The part holds the bearings of a mower's upright blade spindle in the deck. Heights are from the deck's upper mounting face, up positive.

- Deck: 8 mm thick here, with a 66.4 mm hole and four M8 bolts on a 96 mm circle.
- Bearings: two sealed 6205 (25 × 52 × 15), one from −25 to −10, the other from +40 to +55.
- Belt pulley: on the spindle, bell-shaped, reaching down round the part to +25. Its inside is 74 mm in diameter and closes at +59.

The belt pulls with 800 N at +37. If a blade is lost, the other one pulls with 5.4 kN at −50, turning at 2,236 rpm. Grass, water and grit reach it from below. 200 needed yearly.

Both bearings must line up, so one piece of C45 holds them, turned from a sawn blank. The body is 66 mm in diameter, which fits the deck's hole, leaves 4 mm to the pulley's bell and 7 mm of wall round the bearings. It runs from −26 to +56, 1 mm past each bearing and 3 short of the pulley's closed end.

Each bearing is pressed in from its own end, 0.02 mm tight, against a shoulder 3 mm high. Between the shoulders the bore is plain, with room for the spindle and its spacer.

The flange is 118 mm wide and 8 thick. A lost blade tilts the housing with 5.4 kN × 50 mm = 270 N m. Even if two opposite bolts took it alone, 96 mm apart, that is under 3 kN, well within an M8. The housing is zinc plated with the seats masked.

The model, in build123d:

```python
"""Spindle housing."""

import math
from build123d import *

def polar(radius, degrees, centre=(0, 0)):
    return centre[0] + radius * math.cos(math.radians(degrees)), centre[1] + radius * math.sin(math.radians(degrees))


TAB_T = 5
CLEAR = {4: 4.5, 5: 5.5, 6: 6.6, 8: 9, 10: 10.5, 12: 13}
BEARING_GRIP = 0.02  # N7 seats
SPINDLE_BEARING = (25, 52, 15)
SPINDLE_AT = (-55, 0)
DECK_TOP_Z = 118
SPINDLE_BEARINGS_Z = (98, 163)
HOUSING_Z, HOUSING_D, HOUSING_FLANGE, HOUSING_PCD = DECK_TOP_Z + TAB_T, 66, (118, 8), 96


def rounded(corners):
    """A face through corners (x, y) or (x, y, radius)."""
    spots, edges, ends = [Vector(c[0], c[1]) for c in corners], [], []
    for k, corner in enumerate(corners):
        here, radius = spots[k], corner[2] if len(corner) > 2 else 0
        a, b = (spots[k - 1] - here).normalized(), (spots[(k + 1) % len(spots)] - here).normalized()
        half = math.radians(a.get_angle(b)) / 2
        ends.append((here + a * radius / math.tan(half), here + b * radius / math.tan(half)) if radius else (here, here))
        edges.append(radius and Edge.make_three_point_arc(ends[-1][0], here + (a + b).normalized() * radius * (1 / math.sin(half) - 1), ends[-1][1]))
    lines = [Edge.make_line(ends[k - 1][1], ends[k][0]) for k in range(len(ends)) if (ends[k - 1][1] - ends[k][0]).length > 1e-6]
    face = Face(Wire(lines + [e for e in edges if e]))
    return face if face.normal_at().Z > 0 else -face


def half_section(corners):
    """The half section (radius, z) of a round piece."""
    return Plane.XZ * rounded(corners)


HOUSING_BOLTS = [polar(HOUSING_PCD / 2, a, SPINDLE_AT) for a in (15, 105, 195, 285)]

r, seat, (flange_d, flange_t) = HOUSING_D / 2, (SPINDLE_BEARING[1] - BEARING_GRIP) / 2, HOUSING_FLANGE
low, inner_low, inner_high, high = (z - HOUSING_Z for z in (SPINDLE_BEARINGS_Z[0] - 1, SPINDLE_BEARINGS_Z[0] + SPINDLE_BEARING[2], SPINDLE_BEARINGS_Z[1], SPINDLE_BEARINGS_Z[1] + SPINDLE_BEARING[2] + 1))
with BuildPart() as housing:
    revolve(half_section([(seat + 0.8, low), (r - 1, low), (r, low + 1), (r, 0), (flange_d / 2, 0), (flange_d / 2, flange_t), (r, flange_t), (r, high - 1), (r - 1, high), (seat + 0.8, high),
                          (seat, high - 0.8), (seat, inner_high), (seat - 3, inner_high), (seat - 3, inner_low), (seat, inner_low), (seat, low + 0.8)]), Axis.Z)
    with Locations(*[(x - SPINDLE_AT[0], y - SPINDLE_AT[1], flange_t) for x, y in HOUSING_BOLTS]):
        Hole(CLEAR[8] / 2, flange_t)

result = housing.part
```
